Air leaves the chamber of a laboratory instrument through a filter in its roof. This part gathers that air, carries the blower and leads the exhaust to the rear panel. 300 a year, on a small tooling budget.

Datum: the middle of the filter, on the roof's top face; x to the right, y to the rear, z up.

- Filter 200 x 60 mm, long side along x. The roof has M4 nuts at x = ±108, y = ±20.
- Blower: a drum of 44 mm radius, 33 mm high, centred on x = 45, y = 0, with its base at z = 22. It sucks from below through a 58 mm inlet.
- Its outlet spans x = 33 to 89 and ends at y = 51. Two 3.5 mm tapping screws hold it at (-2, 18) and (92, -18) and reach 10 mm below its base.
- Rear panel: inner face at y = 280, vents centred on x = 61, z = 38.5.
- Flow up to 6 l/s; the blower can build 400 Pa.

One piece has to be plenum, blower seat and tunnel, since every joint would leak. Polyurethane cast in a soft tool allows that shape at this volume. Walls are 3 mm.

The plenum is a box 202 x 60 mm and 22 mm high, open below over nearly the whole filter, so the air spreads over the medium. Its end flanges take the four M4 screws. A 52 mm hole in its top feeds the blower, and two 9 mm bosses inside hold the blower's screws.

The plenum's 202 mm long sides have no screws. At 200 Pa of suction, a gap of 0.2 mm along both sides (81 mm²) would let in about 0.9 l/s from outside the chamber, 15% of the flow. So a 2 mm bead of neutral-curing silicone sealant goes under the whole rim before the four screws are tightened. Under the 3 mm wall it fills a gap of up to 1 mm. It has to be cut if the part ever comes off the roof; the blower comes off without that.

The tunnel starts at y = 45, so the blower's outlet reaches 6 mm into it, with 0.3 mm of play at each side. Inside it measures 56.6 x 33.5 mm. At 6 l/s the air moves at 3.2 m/s, about 6 Pa of velocity pressure, which is small beside 400. It ends 2 mm before the rear panel. The plenum's core leaves downward and the tunnel's through its mouth.

CAD program (build123d, mm):

```python
"""Duct."""

from collections import namedtuple
from build123d import *

REAR = 381
WALL = 4
RECESS_Y = (12, 21)
NOSE = (-29, 307)
FASCIA_TILT = 8
SCREEN_X = 74
SCREEN_UP = 57.5
BASE_Z = 38.5
BASE_T = 6
FLOOR = BASE_Z + BASE_T
PANEL_T = 1.5
PANEL_X = 168
PANEL_Y = REAR - 2
HINGE_X = 123
HINGE_Y = 13
HINGE_Z = 41.5
DOOR_T = 6
DOOR_FACE = -3.5
DROOP = 2
DOOR_BACK = DOOR_FACE - DOOR_T
LEAF_T = 2.5
ROOF = 325
BACK = 148
DECK = 102
NEST_X = (-70, 70)
NEST_Y = 84
LOCATOR_H = 16.5
PITCH = 9
HEATED = [x + (column - 6.5) * PITCH for x in NEST_X for column in (1, 6, 7, 12)]
STRIP_Z = 83
POSTS = [(x, y) for x in (-140.5, 0, 140.5) for y in (34.5, 125)]
UV_AT = (0, 44, ROOF)
LED_AT = (-45, 61, ROOF)
FILTER_AT, FILTER_L, FILTER_W, FILTER_H, PLENUM_H, DUCT_T = (50, 99), 200, 60, 20, 22, 3
FAN_X = 45
FAN_R = 44
FAN_H = 33
OUTLET_X = (-12, 44)
CARRIAGE_X = -22.5
FRAME_T = 6.5
COMB_TOP = 214
ROD_BOTTOM = 268.5
YOKE_Y = 131
YOKE_T = 8
SLIDE_T = 7
SLIDE_Y = YOKE_Y + YOKE_T
SCREW_X = 6
SCREW_Y = (175, 225)
RAIL_Y = 200
TRAVERSE_Z = 92
PLATE_T, COLUMN_X, COLUMN_Y, HEAD_Z, BRACKET_X = 8, (32, 42), (152, 256), 354, 95
LIFT_X, LIFT_Y, LIFT_H, LIFT_Z = (-15.5, 16), (SLIDE_Y + SLIDE_T, 240), 35, (174, 292.5)
PLATE_X = (-30, 45)
SHIM_T = 1
BLOCK_X, GUIDE_Y, PORTAL_X, PORTAL_Y, STEEL_T = 15, 280, 174, (260, 298), 3
Rail = namedtuple("Rail", "w h pitch block_w block_l block_h across along tapped")
MGN12, MGN15 = Rail(12, 8, 25, 27, 34.7, 13, 20, 15, 3.5), Rail(15, 10, 40, 32, 58.8, 16, 25, 25, 4)
CARRIAGE_Z, PORTAL_Z = FLOOR + MGN15.block_h, HEAD_Z - SHIM_T - MGN12.block_h
BOARD_T = 1.6
STANDOFF = 10
BOARD_HOLES = [(x, y) for x in (-95, 0, 95) for y in (-50, 50)]
SUPPLY_AT = (-40, 128)
EARTH_AT = (115, 170)
BOND_AT = (145, 330, FLOOR)
UP, DOWN, FORE, AFT, LEFT, RIGHT = Rot(), Rot(180, 0, 0), Rot(90, 0, 0), Rot(-90, 0, 0), Rot(0, -90, 0), Rot(0, 90, 0)
HANG = (Align.CENTER, Align.CENTER, Align.MAX)
STAND = (Align.CENTER, Align.CENTER, Align.MIN)
CUT = Mode.SUBTRACT


def grid(xs, ys, zs, way=UP):
    return [Pos(x, y, z) * way for x in xs for y in ys for z in zs]


def on(places, spots):
    return [place * spot for place in places for spot in spots]


def square(a, b, z, way=UP):
    return grid((-a / 2, a / 2), (-b / 2, b / 2), [z], way)


CARRIAGE = Pos(CARRIAGE_X, 0, 0)
DOOR = Pos(0, HINGE_Y, HINGE_Z) * Rot(DROOP, 0, 0)
FACE = Pos(0, *NOSE) * Rot(90 - FASCIA_TILT, 0, 0)
SCREEN = FACE * Pos(SCREEN_X, SCREEN_UP)
BOARD = Pos(-30, PANEL_Y + PANEL_T - STANDOFF, 270) * FORE
LIFTS = [CARRIAGE * Pos(0, 0, z) for z in LIFT_Z]
YOKES = [CARRIAGE * Pos(0, 0, COMB_TOP) * Rot(0, 180, 0), CARRIAGE * Pos(0, 0, ROD_BOTTOM)]
HINGES = [Pos(x, HINGE_Y, HINGE_Z) for x in (-HINGE_X, HINGE_X)]
STRIPS = [Pos(x, NEST_Y, STRIP_Z) for x in HEATED]
FILTER, DUCT = Pos(*FILTER_AT, ROOF), Pos(*FILTER_AT, ROOF + 1)
FAN = DUCT * Pos(FAN_X, 0, PLENUM_H)
MOTORS = [*(CARRIAGE * Pos(SCREW_X, y, HEAD_Z + PLATE_T) * DOWN for y in SCREW_Y), Pos(BRACKET_X + STEEL_T, RAIL_Y, TRAVERSE_Z) * LEFT]
NUT_SEATS = [Pos(SCREW_X, y, 0) * Rot(0, 0, turn) * DOWN for y, turn in zip(SCREW_Y, (45, -45))]
NUTS = [*(lift * seat for lift, seat in zip(LIFTS, NUT_SEATS)), CARRIAGE * Pos(COLUMN_X[1], RAIL_Y, TRAVERSE_Z) * RIGHT]
BLOCKS = [*(lift * Pos(COLUMN_X[0], RAIL_Y, LIFT_H / 2) * LEFT for lift in LIFTS), CARRIAGE * Pos(BLOCK_X, GUIDE_Y, PORTAL_Z)]
LONG_BLOCK = CARRIAGE * Pos(BLOCK_X, RAIL_Y, FLOOR)
RAILS = [CARRIAGE * Pos(COLUMN_X[0], RAIL_Y, 226.5) * LEFT, Pos(15, GUIDE_Y, PORTAL_Z), Pos(10, RAIL_Y, FLOOR)]
RAIL_HOLES = range(-100, 101, MGN15.pitch), (-50, 0, 50), (-60, 20, 60)
LIFT_FLAG = Pos(26, LIFT_Y[1], LIFT_H / 2) * AFT * Rot(0, 0, 180)
FLAGS = [*(lift * LIFT_FLAG for lift in LIFTS), CARRIAGE * Pos(sum(COLUMN_X) / 2, COLUMN_Y[1], FLOOR + 6) * AFT * Rot(0, 0, -90)]
SENSORS = [*(lift * Pos(COLUMN_X[0], LIFT_Y[1] + 0.5, LIFT_H / 2 + 5) * LEFT for lift in LIFTS), CARRIAGE * Pos(COLUMN_X[0] - 6.5, COLUMN_Y[1] + 0.5, FLOOR)]
SUPPLY = Pos(SUPPLY_AT[0], PANEL_Y, SUPPLY_AT[1]) * FORE
EARTH = Pos(EARTH_AT[0], PANEL_Y + PANEL_T, EARTH_AT[1]) * FORE
LUGS = [*on([EARTH], grid([0], [0], (2, 6, 6.8))), Pos(BOND_AT) * Pos(0, 0, 0.5)]  # the mains earth lies first, under a nut of its own
CLIPS = [CARRIAGE * Pos(-20, 270, HEAD_Z + PLATE_T), Pos(-125, GUIDE_Y, PORTAL_Z)]
Screws = namedtuple("Screws", "kind d length spots")
CAP, BUTTON, SUNK, PAN, SHOULDER, THUMB = "ISO4762", "ISO7380", "ISO10642", "TAPPING", "shoulder screw", "knurled thumb screw"
SCREWS = {
    "Hood screw": Screws(BUTTON, 4, 12, grid((-197, 197), (70, 245), [BASE_Z], DOWN)),
    "Fascia screw": Screws(PAN, 3.5, 16, grid((-164, 164), [RECESS_Y[1] + WALL], [365], AFT) + grid([-50], [RECESS_Y[1] + WALL], (355, 405), AFT)),
    "Screen screw": Screws(PAN, 2.9, 9.5, on([SCREEN], square(176, 80, -14.5, DOWN))),
    "Hinge screw": Screws(BUTTON, 3, 8, on(HINGES, grid((-18, 0, 18), [11], [FLOOR + LEAF_T - HINGE_Z]))),
    "Leaf screw": Screws(BUTTON, 3, 6, on([DOOR * Pos(x, 0) for x in (-HINGE_X, HINGE_X)], grid((-18, 0, 18), [-11], [DOOR_BACK - LEAF_T], DOWN))),
    "Handle screw": Screws(SUNK, 3, 8, on([DOOR], grid((-150, 0, 150), [-216.5], [DOOR_BACK - 3.5], DOWN))),
    "Post screw": Screws(CAP, 3, 14, [Pos(x, y, BASE_Z) * DOWN for x, y in POSTS]),
    "Locator screw": Screws(CAP, 3, 45, [Pos(x, y, DECK + LOCATOR_H - 4.5) for x, y in POSTS]),  # tightened with a gauge plate in each nest and the rods lowered into it
    "Strip screw": Screws(SHOULDER, 3, 5, on(STRIPS, grid([0], (-2 * PITCH, 2 * PITCH), [0], DOWN))),
    "Liner screw": Screws(BUTTON, 4, 6, grid((-179, 179), (50, 130), [FLOOR + 1])),
    "Wall screw": Screws(BUTTON, 4, 6, grid((-155, 155), [BACK + 11], [FLOOR + 1])),
    "Roof screw": Screws(BUTTON, 4, 6, grid((-154, 154), [BACK - 10], [ROOF + 2])),
    "Fan screw": Screws(PAN, 3.5, 13, [FAN * Pos(47 * s, -18 * s, 3) for s in (-1, 1)]),
    "Duct screw": Screws(BUTTON, 4, 8, on([DUCT], square(FILTER_L + 16, 40, DUCT_T))),
    "Filter screw": Screws(THUMB, 4, 25, on([FILTER], grid((8 - FILTER_L / 2, FILTER_L / 2 - 8), [0], [-FILTER_H], DOWN))),  # undone by hand in the chamber
    "Lamp screw": Screws(BUTTON, 3, 6, on([Pos(UV_AT), Pos(LED_AT)], grid((-70, 70), [0], [1]))),
    "Frame screw": Screws(CAP, 3, 14, on(YOKES, grid((-72, -20, 20, 72), [YOKE_Y - 8], [FRAME_T / 2], FORE))),
    "Yoke screw": Screws(CAP, 4, 10, on(YOKES, [Pos(x, YOKE_Y + 4, z) * FORE for x, z in ((-9.5, 9.5), (0, 15), (9.5, 9.5))])),
    "Slide screw": Screws(CAP, 3, 14, on(LIFTS, grid((-9, 3), [SLIDE_Y], [8], FORE))),
    "Buffer screw": Screws(CAP, 3, 40, [LIFTS[1] * Pos(-3, LIFT_Y[0] + 5.5, LIFT_H - 3.5)]),
    "Lift screw": Screws(CAP, 3, 35, on(BLOCKS[:2], square(MGN15.along, MGN15.across, COLUMN_X[0] - LIFT_X[0]))),
    "Guide screw": Screws(CAP, 3, 8, on(BLOCKS[2:], square(MGN12.along, MGN12.across, MGN12.block_h + 5))),
    "Carriage screw": Screws(CAP, 3, 8, on([LONG_BLOCK], square(MGN15.along, MGN15.across, MGN15.block_h + 5))),
    "Column screw": Screws(CAP, 5, 20, on([CARRIAGE], grid([sum(COLUMN_X) / 2], (165, 235), [CARRIAGE_Z], DOWN))),
    "Head screw": Screws(CAP, 5, 20, on([CARRIAGE], grid([sum(COLUMN_X) / 2], (175, 235), [HEAD_Z + PLATE_T]))),
    "Lift rail screw": Screws(CAP, 3, 14, on(RAILS[:1], grid(RAIL_HOLES[0], [0], [MGN15.h - 4.5]))),
    "Guide rail screw": Screws(CAP, 3, 8, on(RAILS[1:2], grid(RAIL_HOLES[1], [0], [MGN12.h - 4.5]))),
    "Base rail screw": Screws(CAP, 3, 10, on(RAILS[2:], grid(RAIL_HOLES[2], [0], [MGN15.h - 4.5]))),
    "Motor screw": Screws(CAP, 3, 8, on(MOTORS[:2], square(31, 31, 4.5))),  # NEMA 17
    "Traverse screw": Screws(CAP, 3, 6, on(MOTORS[2:], square(31, 31, STEEL_T))),  # NEMA 17
    "Nut screw": Screws(CAP, 3, 10, on(NUTS, grid([0], (-9.5, 9.5), [3.5]))),  # the nuts float 0.5, and are tightened when run up to their motors
    "Flag screw": Screws(BUTTON, 3, 6, on(FLAGS, grid((25, 35), [0], [1]))),
    "Sensor screw": Screws(CAP, 3, 8, on(SENSORS, grid([0], (-9.5, 9.5), [3]))),
    "Shutter screw": Screws(BUTTON, 3, 6, on([CARRIAGE], grid((-1, 35), [COLUMN_Y[0]], (CARRIAGE_Z + PLATE_T / 2, HEAD_Z + PLATE_T / 2), FORE))),
    "Cover screw": Screws(BUTTON, 3, 6, on([CARRIAGE], grid([PLATE_X[0] - 1], [170], (CARRIAGE_Z + PLATE_T / 2, HEAD_Z + PLATE_T / 2), LEFT)
                                           + grid([sum(COLUMN_X) / 2], [COLUMN_Y[1] + 1], (130, 270), AFT))),
    "Clip screw": Screws(BUTTON, 3, 6, on(CLIPS, [Pos(10, 0, 1.5)])),
    "Portal screw": Screws(CAP, 5, 8, grid((-PORTAL_X - 16, PORTAL_X + 16), (PORTAL_Y[0] + 8, PORTAL_Y[1] - 8), [FLOOR + STEEL_T])),
    "Bracket screw": Screws(CAP, 5, 8, grid([BRACKET_X + 22], (RAIL_Y - 27, RAIL_Y + 27), [FLOOR + STEEL_T])),  # beside the motor
    "Panel screw": Screws(BUTTON, 4, 8, grid((7 - PANEL_X, PANEL_X - 7), [PANEL_Y + PANEL_T], (75, 235, 400), AFT)),
    "Supply screw": Screws(BUTTON, 4, 6, on([SUPPLY], square(150, 50, -PANEL_T, DOWN))),
    "Earth screw": Screws(CAP, 4, 6, [LUGS[3] * Pos(0, 0, 0.8)]),
    "Board screw": Screws(BUTTON, 3, 6, [BOARD * Pos(x, y, BOARD_T) for x, y in BOARD_HOLES]),
}
THREAD_PITCH = {3: 0.5, 4: 0.7, 5: 0.8}
CLEARANCE = {2.9: 3.4, 3: 3.4, 3.5: 4, 4: 4.5, 4.2: 4.5, 5: 5.5}


def block(xs, ys, zs, mode=Mode.ADD):
    with Locations((min(xs), min(ys), min(zs))):
        Box(max(xs) - min(xs), max(ys) - min(ys), max(zs) - min(zs), align=Align.MIN, mode=mode)


def bore(spots, d, depth, place=UP, align=HANG):
    with Locations(*on([place.inverse()], spots)):
        Cylinder(d / 2, depth, align=align, mode=CUT)


def clear(*names, place=UP, sunk=0):
    for s in map(SCREWS.get, names):
        bore(s.spots, CLEARANCE[s.d], s.length, place)
        if sunk:
            bore(s.spots, 1.5 * s.d + 2, sunk, place, STAND)


def tap(*names, place=UP, through=False):
    """Tapped 1.5 pitches past the screw's tip and drilled 2 further, or right through; a pilot hole for a tapping screw."""
    for s in map(SCREWS.get, names):
        if s.kind == PAN:
            bore(s.spots, round(0.8 * s.d, 1), s.length + 1, place)
        else:
            bore(s.spots, s.d, s.length + (6 if through else 1.5 * THREAD_PITCH[s.d]), place)
            bore(s.spots, s.d - THREAD_PITCH[s.d], s.length + 3.5 * THREAD_PITCH[s.d], place)


def outline(*points):
    """A polygon whose corners (x, y, radius) are rounded."""
    with BuildSketch() as sketch:
        Polygon(*[p[:2] for p in points], align=None)
        for x, y, radius in (p for p in points if len(p) > 2):
            fillet(sketch.vertices().sort_by_distance((x, y, 0))[0], radius)
    return sketch.face()


def prism(face, axis, span, mode=Mode.ADD):
    """Extrudes an outline in y, z along X; in x, z along Y; in x, y along Z."""
    plane, way = {"X": (Plane.YZ, Vector(1, 0, 0)), "Y": (Plane.XZ, Vector(0, 1, 0)), "Z": (Plane.XY, Vector(0, 0, 1))}[axis]
    extrude(Pos(way * span[0]) * (plane * face), span[1] - span[0], dir=way, mode=mode)


def rounded(us, vs, radius):
    return outline((us[0], vs[0], radius), (us[1], vs[0], radius), (us[1], vs[1], radius), (us[0], vs[1], radius))


half_l, half_w, end = FILTER_L / 2, FILTER_W / 2, PANEL_Y - 2 - FILTER_AT[1]
left, right = FAN_X + OUTLET_X[0] - 0.3, FAN_X + OUTLET_X[1] + 0.3
with BuildPart() as p:
    prism(rounded((-half_l - 14, half_l + 14), (-half_w, half_w), 4), "Z", (0, DUCT_T))
    prism(rounded((-half_l - 1, half_l + 1), (-half_w, half_w), 6), "Z", (0, PLENUM_H))  # its rim is set on the roof in a bead of silicone sealant
    block((left - DUCT_T, right + DUCT_T), (0, end), (PLENUM_H - DUCT_T, PLENUM_H))
    block((left - DUCT_T, right + DUCT_T), (FAN_R + 1, end), (PLENUM_H, PLENUM_H + FAN_H + 0.5 + DUCT_T))
    block((left, right), (FAN_R, end), (PLENUM_H, PLENUM_H + FAN_H + 0.5), CUT)
    prism(rounded((DUCT_T - half_l - 1, half_l + 1 - DUCT_T), (DUCT_T - half_w, half_w - DUCT_T), 3), "Z", (0, PLENUM_H - DUCT_T), CUT)
    with Locations(*on([DUCT.inverse()], SCREWS["Fan screw"].spots)), Locations((0, 0, -3)):
        Cylinder(4.5, 14, align=HANG)
    bore([FAN], FILTER_W - 8, DUCT_T, DUCT)
    tap("Fan screw", place=DUCT)
    clear("Duct screw", place=DUCT)

result = p.part
```
